A farm robot carries its solar modules on a welded rectangular frame, and this piece is one of the frame's two shorter sides, which run fore and aft. Two go into each robot, 24 a year.

The frame is 1,700 mm long and 2,200 mm wide outside. Front and rear members, 40 mm square, meet this one at right angles, flush above and below. Two more 40 mm square cross members butt against its inner face, 630 mm behind and 690 mm ahead of its middle.

A rear leg pushes the rear corner up with 640 N and pulls the rear cross member down with 260 N, 200 mm further forward. From that cross member on, a separate, stiffer beam beside this piece takes most of the bending.

Two module clamps are screwed down from above with M5 screws, 540 mm either side of the middle and 8 mm in from the outer face. A gust lifts each with 175 N. Expect rain and vibration.

Between the rear corner and the first cross member the bending reaches 640 N × 0.2 m = 128 N m. A 40 × 40 mm tube with a 2 mm wall has a modulus of 3.67 cm³ and sees 35 MPa, so the lighter wall is enough, since a stiffer beam takes over further forward.

The material is 6061-T6 tube, sawn to 1,700 mm with a 45° mitre at each end. The mitres close the tube against rain once they are welded.

The clamp screws need threads that 2 mm of aluminium can't give, so each place gets a 7 mm hole for an M5 rivet nut. A 9 mm countersink lets the nut's head lie flush under the clamp. At 8 mm from the outer face the hole's edge still stands 2.5 mm clear of the side wall inside, so the nut can swell freely.

The model, in FreeCAD:

```python
"""Side rail."""

import FreeCAD as App
import Part
from FreeCAD import Vector

WIDTH, LENGTH = 2200, 1700
RAIL, RAIL_CORNER = 40, 2
LIGHT_WALL = 2
EDGE_X = (WIDTH - RAIL) / 2
RIVET_NUT = {5: (7, 9, 0, 12), 6: (9, 13, 1.5, 15.5)}  # hole, head, head height, length; the M5 is countersunk
MODULE_W = 990
MODULE_X = 580
CLAMP_REACH = 17
CLAMP_SIDE_Y = 540

SIDE_RAIL_HOLES = [(s * CLAMP_SIDE_Y, MODULE_X + MODULE_W / 2 + CLAMP_REACH - EDGE_X) for s in (-1, 1)]


def box_section(length):
    """A length of the rail's tube along x, centred on the origin."""
    outer = Part.makeBox(length, RAIL, RAIL, Vector(-length / 2, -RAIL / 2, -RAIL / 2))
    outer = outer.makeFillet(RAIL_CORNER, [e for e in outer.Edges if e.BoundBox.XLength > length / 2])
    inner = RAIL - 2 * LIGHT_WALL
    return outer.cut(Part.makeBox(length, inner, inner, Vector(-length / 2, -inner / 2, -inner / 2)))


def mitre(length):
    points = [(-length / 2 - RAIL / 2, RAIL), (-length / 2 + 1.5 * RAIL, -RAIL), (length / 2 - 1.5 * RAIL, -RAIL), (length / 2 + RAIL / 2, RAIL)]
    wire = Part.makePolygon([Vector(x, y, -RAIL) for x, y in points + points[:1]])
    return Part.Face(wire).extrude(Vector(0, 0, 2 * RAIL))


def nut_holes(spots, size):
    """Holes for rivet nuts in a rail's top."""
    hole, head, high, _ = RIVET_NUT[size]
    down = Vector(0, 0, -1)
    tools = []
    for x, y in spots:
        at = Vector(x, y, RAIL / 2)
        tools.append(Part.makeCylinder(hole / 2, 6, at, down))
        if not high:
            tools.append(Part.makeCone(head / 2, 0, head / 2, at, down))
    return tools


def make_side_rail():
    # the tube is cut from stock that is longer than the rail
    rail = box_section(LENGTH + 2 * RAIL).common(mitre(LENGTH))
    for tool in nut_holes(SIDE_RAIL_HOLES, 5):
        rail = rail.cut(tool)
    return rail.removeSplitter()


result = make_side_rail()
Part.show(result)
```
